The top of a curved door has to tie its wall to the pivot and keep hands out from above. Seen from the pivot's axis, the wall has an outside radius of 512 mm, and two ribs hang below the roof along the radial lines at bearings -100° and 0°, their outer faces 22 mm beyond those lines; a 12 mm pin passes through, a 30 mm hub is welded underneath, and the 22 mm flange of a second door's bush rests on top. That second door's ribs sweep 7 mm above the wall's upper edge. A leaning person sends 300 N through it toward the pin, and 40 are made each year.

Two arms could carry the wall, but they would leave the top open. A full sector closes it, and in its own plane it is far stiffer than the 300 N needs. The ribs below keep it from sagging.

I laser-cut it from 2 mm DC01. That leaves 5 mm under the passing ribs of the other door. The rim follows the wall's 512 mm radius, so the roof lies on the wall's edge and is welded there. The straight edges run 22 mm beyond the radial lines, flush with the ribs' outer faces, which gives a plain corner for the weld.

The hole is 13 mm, 0.5 mm clear of the pin all round: the bush in the hub does the guiding, and the sheet must not rub.

CAD program (CadQuery, mm):

```python
"""Left door roof. The origin lies on the floor under the pivot's axis; bearing 0 points toward -y, and bearings grow toward +x."""

import cadquery as cq

SIDES = (-1, 1)
DOOR_T = 2
INNER_R = 512
INNER_TOP = 1246
DOOR_BEARING = 100  # between the two ribs' radial lines
DOOR_RIB_T = 6
EDGE = 16
PIVOT_D = 12
INNER_RIBS = ((-DOOR_BEARING, EDGE), (0, EDGE))
radius = INNER_R
top = INNER_TOP
ribs = INNER_RIBS

plane = cq.Workplane("XY").workplane(offset=top - DOOR_T)

part = plane.circle(radius).circle(PIVOT_D / 2 + 0.5).extrude(DOOR_T)
for (bearing, offset), side in zip(ribs, SIDES):
    part = part.cut(
        plane.center(side * (offset + DOOR_RIB_T + radius), 0)
        .rect(2 * radius, 3 * radius)
        .extrude(DOOR_T)
        .rotate((0, 0, 0), (0, 0, 1), bearing)
    )

result = part
```
